- One of two braces that hold a gripper's fixed jaw square to the frame above it. Nothing else joins the two.
- Datum: the corner where the jaw's face meets the frame's underside; u away from the jaw, v down.
- Frame: 4 mm sheet, M4 screws from above at u = 43, 83, 143, 184, 216.
- Jaw: 6 mm plate, M4 screws through it at v = 12, 62, 126, 190.
- Load: 144 N on the jaw at v = 325, pushing it away from the pack; each brace takes half, 72 N.
- Bottles stand in front of the jaw: at v = 210 their shoulders leave 18 clear, and less further down.
- The opposite jaw's top edge, at v = 13, sweeps from u = 181 to 242.
- 600 a year. Damp hall.

An angle cut in one piece from 8 mm plate is far stiffer than two bars joined at the corner. I use 6061-T6, laser cut, with the threads tapped into its edges; 8 mm leaves 2 on each side of an M4.

The leg along the jaw is 40 wide at the root and tapers to 14 at v = 210, which passes the bottles' shoulders with 4 to spare. The weakest place is the lowest screw hole. The moment there is 72 x 135 = 9.7 N m, and the stress about 45 MPa even if the jaw plate carries nothing.

The leg under the frame is 30 deep but only 11 from u = 176 outward, so the other jaw slides beneath it with 2 of clearance. The two threads in that tail go right through, but their screws must not reach the other jaw: countersunk M4 x 12 end 2.8 inside the tail. A radius of 20 fills the inner corner, where both legs pull. The rib is tumbled and anodised.

CAD program (CadQuery, mm):

```python
"""Jaw rib. The origin is not the brief's datum: x = 118 - u, z = -10 - v, and y = 0 is the middle of the plate."""

import math
import cadquery as cq

TAP = 4
PITCH = 0.7
CORE = 3.3
POINT = 140  # angle of a drill's point
ADAPTER_T = 6
FRAME_X = (-120, 118)
FRAME_T = 4
FRAME_Z = -ADAPTER_T - FRAME_T  # its underside
WALL_X = FRAME_X[1]  # the fixed jaw's face, toward the pack
CORNER_R = 8  # at the tip, and at both corners of the step to the tail
RIB_T = 8
RIB_ROOT = 40
RIB_TIP = 14
RIB_END = -220
RIB_R = 20
RIB_H, RIB_TAIL, RIB_STEPS_X = 30, 11, (-110, -58, -30)  # under the frame; the sliding jaw's head passes under the tail
RIB_SCREWS_X, RIB_SCREWS_Z, RIB_TAIL_SCREWS_X = (-25, 35, 75), (-72, -136, -200), (-98, -66)
RIB_TOP_SCREW_Z = -22


def tapped(depth):
    """A blind tapped hole, down from the origin: the thread, then the drill's run-out and point."""
    deep = depth + 3 * PITCH
    tip = deep + CORE / 2 / math.tan(math.radians(POINT / 2))
    return (
        cq.Workplane("XZ")
        .polyline([(0, 0), (TAP / 2, 0), (TAP / 2, -depth), (CORE / 2, -depth), (CORE / 2, -deep), (0, -tip)])
        .close()
        .revolve(360, (0, 0, 0), (0, 1, 0))
    )


def corner(p):
    """Selects the edge across the plate at a corner (x, z) of its outline."""
    return cq.selectors.NearestToPointSelector((p[0], 0, p[1]))


(end, tail, full), low = RIB_STEPS_X, FRAME_Z - RIB_H
knee = (WALL_X - RIB_ROOT, low)
step = (tail, FRAME_Z - RIB_TAIL)
tip = (WALL_X - RIB_TIP, RIB_END)

rib = (
    cq.Workplane("XZ")
    .polyline([(WALL_X, RIB_END), (WALL_X, FRAME_Z), (end, FRAME_Z), (end, FRAME_Z - RIB_TAIL), step, (full, low), knee, tip])
    .close()
    .extrude(RIB_T / 2, both=True)
    .edges(corner(knee))
    .fillet(RIB_R)
    .edges(corner(step) + corner((full, low)) + corner(tip))
    .fillet(CORNER_R)
)

# screws from the frame
top_hole = tapped(9.5)
for x in RIB_SCREWS_X:
    rib = rib.cut(top_hole.translate((x, 0, FRAME_Z)))
rib = (
    rib.copyWorkplane(cq.Workplane("XY", origin=(0, 0, FRAME_Z)))
    .pushPoints([(x, 0) for x in RIB_TAIL_SCREWS_X])
    .hole(TAP, RIB_TAIL)
)

# screws from the fixed jaw's face
wall_hole = tapped(11.5).rotate((0, 0, 0), (0, 1, 0), 90)
for z in (RIB_TOP_SCREW_Z, *RIB_SCREWS_Z):
    rib = rib.cut(wall_hole.translate((WALL_X, 0, z)))

result = rib
```
